In a motor's die-cast aluminium end shield, the rear ball bearing must be able to slide along the shaft as the motor warms, without rattling. A ring between shield and bearing is to see to that. Depths run inward from the mouth of the shield's bore.
- Shield: bore 80 mm JS6 to a depth of 13 mm, then 80.3 mm wide down to a floor at 23 mm.
- Bearing: steel, 72 mm outside and 19 mm wide, from 1 to 20 mm deep.
- A wave spring fills the rest, to the floor, and clings in a 72 mm bore.
- Load: 690 N radial.
- Temperature: 20 to 95 °C. The ring must not come loose in the shield.
- Quantity: 12,000 a year.

Bare aluminium would open round a 72 mm steel ring by about 72 × 10e-6 × 75 = 0.05 mm at 95 °C. A steel ring grows with the bearing, so its fit opens far less, only as the shield's grip on it eases. I turn it from C45 tube, bore and outside in one chucking so that they are concentric.

The outside is 80.09 mm js6. With both tolerances the grip is 0.07 to 0.11 mm. The shield outgrows the ring by about 0.0008 mm/K, so the smallest grip lasts to near 110 °C.

Shrinking closes the bore. It is turned to 72.04 mm H6 and should end just above 72.01, a close sliding fit; this is to be gauged in the shield. At 95 °C the shield has outgrown the ring by 0.0008 × 75 = 0.06 mm, two thirds of the mean grip, so the bore regains about two thirds of the 0.03 mm that it closed. The fit on the bearing then opens by about 0.02 mm, against 0.05 mm in bare aluminium. The wall is 4 mm. The ring is 23 mm long, down to the floor, so bearing and spring run in one bore. Chamfers of 0.5 mm on all edges lead it into the shield and the bearing into it.

The part in CadQuery (millimetres):

```python
"""Bearing liner."""

import cadquery as cq

LEAD_IN = 0.5
REAR_BEARING, REAR_BEARING_Z = (30, 72, 19), 133  # 6306
LINER_SEAT_D, LINER_GRIP, LINER_BORE = 80, 0.09, 72.04  # steel seat of the sliding bearing; tight to nearly 110 C, and its bore closes to 72.01 in the shield
WAVE_ROOM = 3
REAR_SEAT_END = REAR_BEARING_Z + REAR_BEARING[2] + WAVE_ROOM
LINER_Z = REAR_BEARING_Z - 1
LINER_L = REAR_SEAT_END - LINER_Z
outside = LINER_SEAT_D + LINER_GRIP
bore = LINER_BORE
height = LINER_L
edge = LEAD_IN

result = (
    cq.Workplane("XY")
    .circle(outside / 2)
    .circle(bore / 2)
    .extrude(height)
    .edges("%CIRCLE")
    .chamfer(edge)
)
```
